The soft tail of a rolling cat toy has to come off and go back on by hand, yet stay on when a cat pulls it. This part joins the tail to the toy.

- It holds on a fixed round rail, 2.2 mm thick, free over a length of 6 mm. The rail's centre is the datum.
- The toy's ball turns 4.2 mm from that centre, on the side away from the tail. The part must not rub on it.
- Other structure stays 5.5 mm or more from the centre.
- The tail swings freely up and down about the rail.
- Tug: 20 N, straight away from the ball.
- The tail's root is 5.3 mm thick, narrowing evenly to 5.1 mm at its end, and 9 mm long, and stays in the part for good.
- It drags over floors and gets chewed.

Yearly need: 300,000.

A hook with a sprung tongue goes on with one push and needs no second piece. The tongue must bend each time the tail is changed, so I choose nylon, PA6, injection moulded. The mould parts in the plane of the hook, and one core pin forms the hole for the tail.

The hook is 3.2 mm thick, well inside the rail's 6 mm. Its inner radius of 1.6 mm lets it swing on the rail. The bow is thinnest at the nose, at 1.5 mm, because the ball passes there. The throat is about 1.4 mm wide, so the tongue has to give by under 1 mm to let the rail by.

The tug bends the spine, which is 1.8 mm deep and centred 2.5 mm off the line of pull. That makes 20 x 2.5 = 50 N mm, and about 32 MPa with the direct pull added.

Behind the hook a sleeve, 7.2 to 8.2 mm across, takes the tail's root in a 5.4 mm hole, with room for glue. A small bump gives the thumb a hold.

The part in OpenSCAD (millimetres):

```openscad
// Tail clip.

$fn = 96;
EPS = 0.01;

DRAFT = 0.7;
HOOK_IN_R = 1.6;
HOOK_R = 3.4;
HOOK_T = 3.2;
HOOK_SHIFT = 0.3;  // the bow is slimmest at its nose, which passes the ball
HOOK_EDGE = 0.5;
SLEEVE_FROM = 9;
SLEEVE_TO = 20;
SLEEVE_D = [7.2, 8.2];
SLEEVE_NOSE = [6.4, 2.4];
HOOK_BARB = [[1.8, 1.7], [1.3, 1.25], [1, 1.25], [0.6, HOOK_IN_R]];
HOOK_HEEL = [[6.1, -HOOK_IN_R], [7.8, 0.4], [6.1, 2.4]];  // the back of the loop
TONGUE = [[5.3, 1.7], [5.25, -0.2], [4.5, -0.9], [1.55, -0.9], [1.55, -0.15], [4, 0.1], [4.2, 2]];  // gives 0.7 to let the rail by
CLIP_NOTCH_AT = 10.2;
CLIP_NOTCH = [1.3, 0.9];
BUMP_AT = [17.2, -3.35];
BUMP_R = 1.3;
SLEEVE_BORE = 5.4;
SLEEVE_DEPTH = 9;

shoulder = [HOOK_HEEL[2][0], HOOK_R];
heel_rise = HOOK_HEEL[1][0] - HOOK_HEEL[0][0];
heel_half = (HOOK_HEEL[2][1] - HOOK_HEEL[0][1]) / 2;
heel_r = (heel_rise * heel_rise + heel_half * heel_half) / (2 * heel_rise);

// Points between a and b on an arc that bulges to the left of a->b, or to the right if r < 0
function arc(a, b, r) =
    let (
        d = b - a,
        half = norm(d) / 2,
        left = [-d[1], d[0]] / norm(d),
        c = (a + b) / 2 - sign(r) * sqrt(max(0, r * r - half * half)) * left,
        start = atan2(a[1] - c[1], a[0] - c[0]),
        sweep = -sign(r) * 2 * asin(min(1, half / abs(r))),
        n = max(8, ceil($fn * abs(sweep) / 360))
    )
    [for (i = [1 : n - 1]) c + abs(r) * [cos(start + sweep * i / n), sin(start + sweep * i / n)]];

// the opening, from the throat round the rail and the tongue
module loop() {
    polygon(concat(
        [shoulder, [shoulder[0], 2 * HOOK_R], [HOOK_BARB[0][0], 2 * HOOK_R]],
        HOOK_BARB,
        [[0, HOOK_IN_R]],
        arc([0, HOOK_IN_R], [0, -HOOK_IN_R], -HOOK_IN_R),
        [[0, -HOOK_IN_R], HOOK_HEEL[0]],
        arc(HOOK_HEEL[0], HOOK_HEEL[2], -heel_r),
        [HOOK_HEEL[2]],
        arc(HOOK_HEEL[2], TONGUE[0], -0.9),
        TONGUE,
        arc(TONGUE[len(TONGUE) - 1], shoulder, 1.9)
    ));
}

module hook() {
    hull()
        for (x = [HOOK_SHIFT, SLEEVE_FROM - HOOK_SHIFT])
            translate([x, 0, 0])
                rotate_extrude()
                    hull() {
                        translate([0, -HOOK_T / 2])
                            square([HOOK_R - HOOK_EDGE, HOOK_T]);
                        for (s = [-1, 1])
                            translate([HOOK_R - HOOK_EDGE, s * (HOOK_T / 2 - HOOK_EDGE)])
                                circle(HOOK_EDGE);
                    }
}

module sleeve() {
    profile = concat(
        [
            [SLEEVE_FROM, SLEEVE_D[0] / 2],
            [SLEEVE_TO - 0.5, SLEEVE_D[1] / 2],
            [SLEEVE_TO, SLEEVE_D[1] / 2 - 0.5],
            [SLEEVE_TO, 0],
            [SLEEVE_NOSE[0], 0],
            SLEEVE_NOSE
        ],
        arc(SLEEVE_NOSE, [SLEEVE_FROM, SLEEVE_D[0] / 2], 4)
    );
    rotate([0, 90, 0])
        rotate_extrude()
            polygon([for (p = profile) [p[1], p[0]]]);
}

module bore() {
    translate([SLEEVE_TO - SLEEVE_DEPTH, 0, 0])
        rotate([0, 90, 0])
            cylinder(
                h = SLEEVE_DEPTH + EPS,
                r1 = SLEEVE_BORE / 2 - SLEEVE_DEPTH * tan(DRAFT),
                r2 = SLEEVE_BORE / 2 + EPS * tan(DRAFT)
            );
}

difference() {
    union() {
        difference() {
            union() {
                sleeve();
                hook();
            }
            linear_extrude(2 * SLEEVE_D[1], center = true)
                loop();
            // notch and thumb bump on the spine
            translate([CLIP_NOTCH_AT, -SLEEVE_D[0] / 2, 0])
                cube([CLIP_NOTCH[0], CLIP_NOTCH[1], SLEEVE_D[1]], center = true);
        }
        translate([BUMP_AT[0], BUMP_AT[1], 0])
            sphere(BUMP_R);
    }
    bore();
}
```
